In a robot's body a ball-spline nut must turn with a toothed pulley while an 18.2 mm spline shaft slides through both, and one sleeve is to join them. Measured along the axis from the housing's front face, forward positive, two 40 x 52 x 7 bearings fill −40 to −33 and −7 to 0 with a ring between them and another from −50 to −40, and a retainer with a 48.5 mm opening lies in front. The nut, 32 mm across, runs from −44 to 16 and has a keyway 4 wide from −27 to −1; the pulley fills −66 to −50, its 40 mm recess open toward the bearings and 9 deep, with four M4 screws on a 31 mm circle that also have to clamp the bearings' inner rings. Torque peaks at 5.7 N m at up to 1,200 rpm, indoors, and 300 are made a year.

Everything here is round and on one axis, so I turn the sleeve from C45 bar. The bearings' 40 mm bore and the nut's 32 mm leave a 4 mm wall.

At the front a 43.5 mm shoulder stops the first bearing and still turns freely inside the retainer. The rear end enters the pulley's recess by 8 mm of its 9. That 1 mm gap lets the four screws pull pulley, rings and bearings against the shoulder before the pulley touches the sleeve.

Behind the nut the bore narrows to 21 mm. This gives the nut a floor to sit on, clears the spline shaft, and leaves a 9.5 mm thick ring for the M4 threads.

A slot 4 x 20 goes right through the wall, so a key can be dropped into the nut from outside. It lies at the rear end of the nut's keyway, which keeps the nut on its floor, and the ring between the bearings shuts it in. The key carries 5.7 N m / 16 mm = 356 N.

The part in OpenSCAD (millimetres):

```openscad
/*
Spline sleeve. z = 0 is its rear end, 58 behind the housing's front face, and z runs forward.

The constants for places along the axis count from further back: there the housing's front face is at 480 (BODY_SEAM).
*/

$fn = 96;
eps = 0.01;

LEAD_IN = 0.5;
PITCH = 0.7;  // M4
BODY_SEAM = 480;
B6808 = [40, 52, 7];
NUT_KEY = [4, 20, 2.5, 3.8];
NUT_D = 32;
NUT_L = 60;
NUT_FRONT = 496;
NUT_KEYWAY_L = 26;
NUT_KEY_X = NUT_FRONT - (NUT_L + NUT_KEYWAY_L - NUT_KEY[1]) / 2;  // at the keyway's rear end, so that it holds the nut on the sleeve's floor
SLEEVE_REAR = 422;
SLEEVE_FRONT = 488;
SLEEVE_BORE = 21;
SLEEVE_SHOULDER = 43.5;
SLEEVE_CIRCLE = 31;

SLEEVE_L = SLEEVE_FRONT - SLEEVE_REAR;
SLEEVE_STEP = BODY_SEAM - SLEEVE_REAR;
SLEEVE_FLOOR = NUT_FRONT - NUT_L - SLEEVE_REAR;

// The outside and the bore, each [diameter, z] with z rising.
SLEEVE_OUTSIDE = [
    [B6808[0] - 1, 0],
    [B6808[0], LEAD_IN],
    [B6808[0], SLEEVE_STEP],
    [SLEEVE_SHOULDER, SLEEVE_STEP],
    [SLEEVE_SHOULDER, SLEEVE_L - 1],
    [SLEEVE_SHOULDER - 2, SLEEVE_L]
];
SLEEVE_INSIDE = [
    [SLEEVE_BORE, 0],
    [SLEEVE_BORE, SLEEVE_FLOOR],
    [NUT_D, SLEEVE_FLOOR],
    [NUT_D, SLEEVE_L - LEAD_IN],
    [NUT_D + 1, SLEEVE_L]
];

// A turned piece from its outside and its bore.
module turned(outside, inside) {
    bore = [for (k = [len(inside) - 1 : -1 : 0]) inside[k]];
    rotate_extrude()
        polygon([for (p = concat(outside, bore)) [p[0] / 2, p[1]]]);
}

// A round-ended seat for a key on the +x side of a shaft along z.
module keyseat(key, shaft_d, z) {
    translate([shaft_d / 2 - key[2], 0, z])
        rotate([90, 0, 90])
            linear_extrude(shaft_d / 2)
                hull()
                    for (side = [-1, 1])
                        translate([0, side * (key[1] - key[0]) / 2])
                            circle(d = key[0]);
}

// A blind tapped hole up from z = 0, with the deeper drill that comes before the tap.
module tapped_hole(d, depth, pitch) {
    drill_r = (d - pitch) / 2;
    drill_depth = depth + 2.5 * pitch;
    rotate_extrude()
        polygon([
            [0, -eps],
            [d / 2, -eps],
            [d / 2, depth],
            [drill_r, depth],
            [drill_r, drill_depth],
            [0, drill_depth + drill_r * tan(20)]
        ]);
}

difference() {
    turned(SLEEVE_OUTSIDE, SLEEVE_INSIDE);
    keyseat(NUT_KEY, NUT_D, NUT_KEY_X - SLEEVE_REAR);
    for (a = [45 : 90 : 315])
        rotate([0, 0, a])
            translate([SLEEVE_CIRCLE / 2, 0, 0])
                tapped_hole(4, 9.5, PITCH);
}
```
